Inside a robot's turning lamp turret, this upright joins the lower and upper end discs behind the reflector and carries the lamp ballast. With the lower disc's top as zero, the upper disc's underside is at 1,229 mm, and each disc has one countersunk M5 hole on the upright's axis; the 380 g ballast, 40 mm wide, has 4.5 mm holes at 485 and 751 mm, and earth lugs for M4 screws sit at 448 mm on the ballast's side and at 888 mm on the side next to it. Two more uprights share the upper disc's load of up to 30 N, wires are tied along this one, and 30 are needed a year.

The upright is long and lightly loaded, so buckling is the first check. A 20 × 10 mm aluminium bar has a second moment of 1,667 mm⁴ on its weak axis. Over 1,229 mm it buckles at π² × 69,000 × 1,667 / 1,229² = 750 N, against 30 N.

The threads set the smaller side. An M5 hole in each end, 16 mm deep, leaves 2.5 mm of metal in the 10 mm direction. The same 10 mm gives the ballast's M4 screws a full-length thread straight through.

The ballast and its earth lug share the 20 mm wide face. The second lug has its own thread in the narrow side, 10 mm deep, so neither earth joint is disturbed when the other is undone.

It is sawn from 6061-T6 flat bar, and drilled and tapped in a jig. Saw length matters most, because it sets the distance between the discs and so the fit of the lamps.

CAD program (CadQuery, mm):

```python
"""Back rail."""

import cadquery as cq

DISC_Z = 407
DISC_T = 5
TUBE_L = 1199.4
TUBE_PLAY = 1.6
HOLDER_H = 14
RAIL_Z = DISC_Z + DISC_T
RAIL_L = TUBE_L + TUBE_PLAY + 2 * HOLDER_H
RAIL_T = 10
RAIL_W = 20
BALLAST_Z = 1030
BALLAST_PITCH = 266
EARTH_Z = 860
BOND_Z = 1300


def span(width):
    return (-width / 2, width / 2)


RAIL_END_DEPTH = 16
BOND_DEPTH = 10
BALLAST_BOLTS = [BALLAST_Z + z for z in span(BALLAST_PITCH)]
BACK_RAIL_HOLES = [(0, z - RAIL_Z) for z in (*BALLAST_BOLTS, EARTH_Z)]
RAIL_BOND = (0, BOND_Z - RAIL_Z)


def rail():
    return (
        cq.Workplane("XY")
        .box(RAIL_T, RAIL_W, RAIL_L, centered=(True, True, False))
        .faces(">Z").workplane(origin=(0, 0, 0)).hole(5, RAIL_END_DEPTH)
        .faces("<Z").workplane(origin=(0, 0, 0)).hole(5, RAIL_END_DEPTH)
    )


back = (
    rail()
    .faces(">X").workplane(origin=(0, 0, 0))
    .pushPoints(BACK_RAIL_HOLES).hole(4, RAIL_T)
    .faces(">Y").workplane(origin=(0, 0, 0))
    .pushPoints([RAIL_BOND]).hole(4, BOND_DEPTH)
)

result = back
```
